Job: hold the feet of a push handle on a cart's steel deck, so that the handle can be unbolted for transport.

Each foot is an upright tube of 25 mm diameter. Take its axis at the deck's surface as datum. Two M8 bolts cross the tube from side to side, 31 and 61 mm up. One piece stands on each side of the tube, their inner faces 26 mm apart, and both stand on the deck. The deck's rear edge is 50 mm behind the axis, and a cabinet wall is 35 mm in front.

The operator may push the handlebar sideways with 300 N at 822 mm above the deck; the two feet share that. Outdoor site use. Four per cart, 800 a year.

Each foot takes 150 N at 822 mm, which is 123 N m at the deck. The two plates carry it as a pull and a push. With 3 mm sheet their middles are 29 mm apart, so each sees 4.3 kN. At its foot the plate is 68 mm wide, which gives 21 MPa, and about 24 across the lower bolt hole. S235 sheet of 3 mm is ample and welds easily to the deck.

The plate reaches 20 mm forward of the axis and 48 back, so it stops 2 mm short of the deck's edge and leaves room for the weld. It is 89 mm high at the tube and slopes down to 36 at the rear, where little load is left. The free corners are rounded to 8 mm because shins and cables pass there. Holes are 9 mm. It's a flat laser-cut blank without a fold, so one drawing serves all four places.

CAD program (build123d, mm):

```python
"""Handle cheek, drawn lying flat: x runs rearward from the tube's axis, y up from the deck, z through the sheet."""

from build123d import *

CUT = Mode.SUBTRACT
CLEAR = {3: 3.4, 4: 4.5, 5: 5.5, 6: 6.6, 8: 9, 10: 11, 12: 13.5}
LEDGE_X = 415
HANDLE_X = 365
HANDLE_BOLTS = (31, 61)
CHEEK_T, CHEEK_FRONT, CHEEK_H, CHEEK_HEEL = 3, 345, 89, 36


def holes(d, places):
    """Round holes in the sketch that is being drawn."""
    with Locations(*places):
        Circle(d / 2, mode=CUT)


front, heel = CHEEK_FRONT - HANDLE_X, LEDGE_X - HANDLE_X - 2
with BuildPart() as cheek:
    with BuildSketch() as outline:
        Polygon((front, 0), (heel, 0), (heel, CHEEK_HEEL), (8, CHEEK_H), (front, CHEEK_H), align=None)
        fillet(outline.vertices().filter_by(lambda v: v.Y > 1), 8)
        holes(CLEAR[8], [(0, z) for z in HANDLE_BOLTS])
    extrude(amount=CHEEK_T)

result = cheek.part
```
